Wires rise through a round well in the base of a robot's turret. A housing covers one half of the well, and this part closes the other. Datum: the well's centre, on the base's flat top.
- Well: 76 mm across.
- Housing: its flat side stands along y = −2 and covers everything below that.
- A low wall stands at x = −63.5, and a side wall at y = 83.
- M4 threads in the base at (−55, 14), (−35, 66) and (31, 66).
- The arm swings 5 mm above the base's top: nothing, screw heads included, may touch it.
- Sealed to IP65, and opened only for service.
- 60 a year.

Height decides this part. An M4 button head takes 2.2 mm of the 5, so a 2 mm plate brings the total to 4.2. A gasket would take more of that height, and flange sealant needs almost none.

The plate measures 106 × 75.9 mm. One long edge stops 0.1 mm from the housing, close enough for sealant to bridge. One short edge ends 0.5 mm from the low wall. Round the well it keeps 5 mm of land for the bead at the edge toward +x, and far more at the other free edges. The weak spot is the rounded corner between the +x edge and the housing, where only 2 mm of land is left: fill that corner with sealant up to the plate's top.

Three plain 4.5 mm holes match the threads. The blank is laser cut from 5052-H32 sheet with corners of radius 3, needs no bend, and is painted.

CAD program (OpenSCAD, mm):

```openscad
// Turret lid. The well's centre is at x = 205, y = 0, and z = 0 is the base's flat top.

$fn = 96;
eps = 0.01;

CLEAR_4 = 4.5;
LINK_IN = 2;
TURRET_LID_SCREWS = [[150, 14], [170, 66], [236, 66]];
THICK = 2;

// A rectangle with rounded corners.
module oblong(u0, u1, v0, v1, r) {
    offset(r = r)
        translate([u0 + r, v0 + r])
            square([u1 - u0 - 2 * r, v1 - v0 - 2 * r]);
}

module holes(d, a, b, spots) {
    for (spot = spots)
        translate([spot[0], spot[1], a - eps])
            cylinder(d = d, h = b - a + 2 * eps);
}

module turret_lid() {
    difference() {
        linear_extrude(THICK)
            oblong(142, 248, -LINK_IN + 0.1, 74, 3);
        holes(CLEAR_4, 0, THICK, TURRET_LID_SCREWS);
    }
}

turret_lid();
```
